The upright shaft of a survey boat's rudder joins the blade under the hull to the tiller inside. Heights are from the shaft's lower end.

- Blade: 3 mm stainless sheet, slotted from its top edge to suit the shaft and fixed to it for good from 0 to 79.8 mm.
- Two plain bronze bushes, 80 to 92 and 152 to 164 mm up, bored to suit; their housing takes 12 mm outside diameter.
- An O-ring 8 x 1.5 mm keeps water out of the hull. Its seat is 10.4 mm in diameter, from 149.8 to 152 mm up. Ring and bushes are in place before the shaft is pushed up through them.
- Tiller: 10 mm thick, from 164 to 174 mm, clamped on. An M3 set screw in the middle of its thickness keeps it in line with the blade.
- A hand may push the blade sideways with 100 N, 25 mm up and 18 mm behind the axis.
- The servo stalls at 2.5 N m.
- Fresh water, grit; 30 a year.

The hand's push sizes it, not the steering. It acts 55 mm below the lower bush and bends the shaft with 5.5 N m. At 8 mm diameter that is 110 MPa, against about 205 MPa yield for soft 316. At 6 mm it would be 260 MPa and the rudder would stay bent. Eight millimetres also leaves a 2 mm wall for the bushes.

I use 316 because it lives in water and welds to the stainless blade. Ground bar to h7 already has the surface and size that the bushes need, so the full diameter is left as bought. It is cut to 174 mm, which ends it flush with the tiller's top, and the upper end is tapered slightly so that it enters the bushes without scoring them.

A flat 0.5 mm deep is milled on the top 8 mm. The set screw lands in its length, 5 mm from the end, and so sets the tiller's angle each time it goes back on.

Below, the flat runs out in a slope 1 mm long, from 166 down to 165 mm. The O-ring has only 1.2 mm of room for its 1.5 mm, so it would stand 0.3 mm into the way of a square step and could be cut as the shaft goes up through it. The slope is no steeper than the taper of the upper end, which the ring passes first. It lies inside the tiller, 1 mm clear of the upper bush. After milling, the edges of flat and slope are rounded smooth by hand, to about 0.2 mm; the program leaves this rounding out.

CAD program (build123d, mm):

```python
"""Rudder stock."""

from build123d import *

STOCK_D = 8
STOCK_Z = 48
SLEEVE_Z = 128
SLEEVE_L = 84
TILLER_Z = SLEEVE_Z + SLEEVE_L
TILLER_T = 10
LINK_Z = TILLER_Z + TILLER_T


def half_section(outside, inside=()):
    """The half section of a round piece from its (diameter, z) corners, outside and inside, z rising."""
    inside = inside or [(0, outside[0][1]), (0, outside[-1][1])]
    return Face(Wire.make_polygon([(d / 2, 0, z) for d, z in [*outside, *reversed(inside)]]))


def block(low, high, mode=Mode.ADD):
    """A box between two corners."""
    with Locations(low):
        Box(*(b - a for a, b in zip(low, high)), align=Align.MIN, mode=mode)


STOCK_L, STOCK_FLAT = LINK_Z - STOCK_Z, (3.5, 8)            # flat for the set screw: from the axis, length
FLAT_RUN_OUT = 1                                            # length of the slope below the flat, which lets the O-ring pass uncut
STOCK_PROFILE = [(STOCK_D, 0), (STOCK_D, STOCK_L - 1), (STOCK_D - 1, STOCK_L)]

with BuildPart() as stock:
    revolve(half_section(STOCK_PROFILE), Axis.Z)
    block((STOCK_FLAT[0], -STOCK_D, STOCK_L - STOCK_FLAT[1]), (STOCK_D, STOCK_D, STOCK_L), Mode.SUBTRACT)
    # The slope is cut on past the surface; all edges of flat and slope are rounded by hand, 0.2 mm
    x, z = STOCK_FLAT[0], STOCK_L - STOCK_FLAT[1]
    with BuildSketch(Plane.XZ):
        Polygon((x, z), (STOCK_D - x, z - 2 * FLAT_RUN_OUT), (STOCK_D - x, z), align=None)
    extrude(amount=STOCK_D, both=True, mode=Mode.SUBTRACT)

result = stock.part
```
